- Covers the bare end of a jack stand's steel handle, where the fingers pull.
- The handle is a coated round bar of 12 mm with a 0.5 mm chamfer at its end. Its last 22 mm are straight, then a bend begins.
- It must go on by hand push at assembly, without glue, and stay on when the stand is carried by it.
- Oil, damp, cold and greasy hands.
- At rest it may add no more than a few millimetres to the handle's reach.
- 60,000 a year, for a few cents each.

A soft cap that is stretched over the bar holds itself, so I mould it in TPE. The bore is 11.6 mm, 0.4 mm under the bar. Two small rings inside, 5 and 12 mm from the bar's end, stand in by another 0.25 mm and add local grip against pulling off.

The bore is 20 mm deep, which stays on the straight part of the bar. The closed end adds 1 mm, so the handle hardly grows in length.

The outside is 13.8 mm at the open rim and tapers by half a degree, which lets it leave the mould. The wall is about 1 mm all over, so it cools evenly and stretches easily. The rings are low and round, and the soft part can be stripped off its core without a collapsing tool. The outer edge at the closed end is rounded to 1 mm for the fingers.

The part in CadQuery (millimetres):

```python
"""Grip. The handle's end lies on z = 0."""

import cadquery as cq

GRIP_D, GRIP_L, GRIP_BORE, GRIP_END = 13.8, 21, 11.6, 1
GRIP_RINGS, GRIP_RING_H = (5, 12), 0.25  # retaining rings in its bore, from the handle's end

grip = (
    cq.Workplane("XY", origin=(0, 0, GRIP_END - GRIP_L))
    .circle(GRIP_D / 2)
    .extrude(GRIP_L, taper=0.5)
    .faces(">Z")
    .edges()
    .fillet(1)
)
grip = grip.cut(cq.Workplane("XY").circle(GRIP_BORE / 2).extrude(-GRIP_L))

for depth in GRIP_RINGS:
    ring = (
        cq.Workplane("XZ")
        .center(0, -depth)
        .moveTo(GRIP_BORE / 2 + GRIP_RING_H, 0)
        .circle(2 * GRIP_RING_H)
        .revolve(360, (0, 0, 0), (0, 1, 0))
    )
    grip = grip.union(ring)

result = grip
```
